Please design the short corner post of a welded side frame. The frame is part of the turning base of a motion seat, and there are four such corners per product, 1,600 a year.

Take the top of the lower sill as zero. The sill is 15 mm wide and level. The upper rail is a tube 15 mm wide and 20 mm high, with its axis at 121 mm. It ends directly above the post in a 45° cut. Flat covers lie against the frame's outside, so nothing may stand out beyond the 15 mm width.

At the two rear corners a 20 mm square cross tube is also welded to the post's inner face, centred at 31 mm. A roller under that tube pushes up with as much as 1,000 N, 38 mm inboard of the post. Indoor use.

The post closes a corner with a rail of 15 × 20 mm, so I take the same section: S235 tube, 15 × 20 with a 2 mm wall. The two 45° cuts then match all round, and the corner is closed without a cap.

The piece is sawn, welded and powder-coated. Its foot is square, to stand on the sill. Its length is 121 mm on the axis, 131 on the outer side and 111 on the inner.

The rear corners decide the strength. The roller's 1,000 N acts 38 + 7.5 = 45.5 mm from the post's axis, which makes 45.5 N m about its thin direction. If one side of the joint took it all, the section's 470 mm³ would see 97 MPa. That is acceptable, so all four corners can use one piece. It has no holes, because everything that meets it is welded.

The model, in build123d:

```python
"""Frame leg. It lies along x, with its foot (the sill's top) at x = 0 and its outer side toward +z. SILL_Z and RAIL_Z are heights above the floor."""

import math
from typing import NamedTuple
from build123d import *

UP = (0, 0, 1)
RIGHT = (1, 0, 0)


class Section(NamedTuple):
    """Stock as it is sawn: w across, h high."""
    kind: str
    w: float
    h: float
    wall: float = 0
    r: float = 0


TUBE_15_30 = Section("box", 15, 30, 2, 3)
TUBE_15_20 = Section("box", 15, 20, 2, 3)
SILL_Z = 80
RAIL_Z = 216
SILL_TOP = SILL_Z + TUBE_15_30.h / 2


def slope(angle, run, rise=UP):
    return tuple(Vector(run) * math.cos(math.radians(angle)) + Vector(rise) * math.sin(math.radians(angle)))


class Bar(NamedTuple):
    """A sawn length along x from 0. start and end lean its cuts toward +x at the top."""
    section: Section
    length: float
    start: float = 0
    end: float = 0
    bores: list = []


def drills(bores):
    def start(b):
        return Plane(Vector(b.at) - Vector(b.along) * 0.5, z_dir=b.along)

    return [*[Solid.make_cylinder(b.d / 2, b.depth + 1, start(b)) for b in bores],
            *[Solid.make_cone(b.sink / 2 + 0.5, b.sink / 2 - 1, 1.5, start(b)) for b in bores if b.sink]]


FRAME_LEG = Bar(TUBE_15_20, RAIL_Z - SILL_TOP, 0, 45)
bar = FRAME_LEG

s = bar.section
with BuildPart() as piece:
    with BuildSketch(Plane.YZ.offset(-s.h)):
        if s.kind == "box":
            RectangleRounded(s.w, s.h, s.r)
            RectangleRounded(s.w - 2 * s.wall, s.h - 2 * s.wall, s.r - s.wall, mode=Mode.SUBTRACT)
        elif s.kind == "angle":
            Polygon((0, 0), (s.w, 0), (s.w, s.wall), (s.wall, s.wall), (s.wall, s.h), (0, s.h), align=None)
        else:
            Rectangle(s.w, s.h)
    extrude(amount=bar.length + 2 * s.h)
    split(bisect_by=Plane((0, 0, 0), z_dir=slope(-bar.start, RIGHT)), keep=Keep.TOP)
    split(bisect_by=Plane((bar.length, 0, 0), z_dir=slope(-bar.end, RIGHT)), keep=Keep.BOTTOM)
    if bar.bores:
        add(drills(bar.bores), mode=Mode.SUBTRACT)

result = piece.part
```
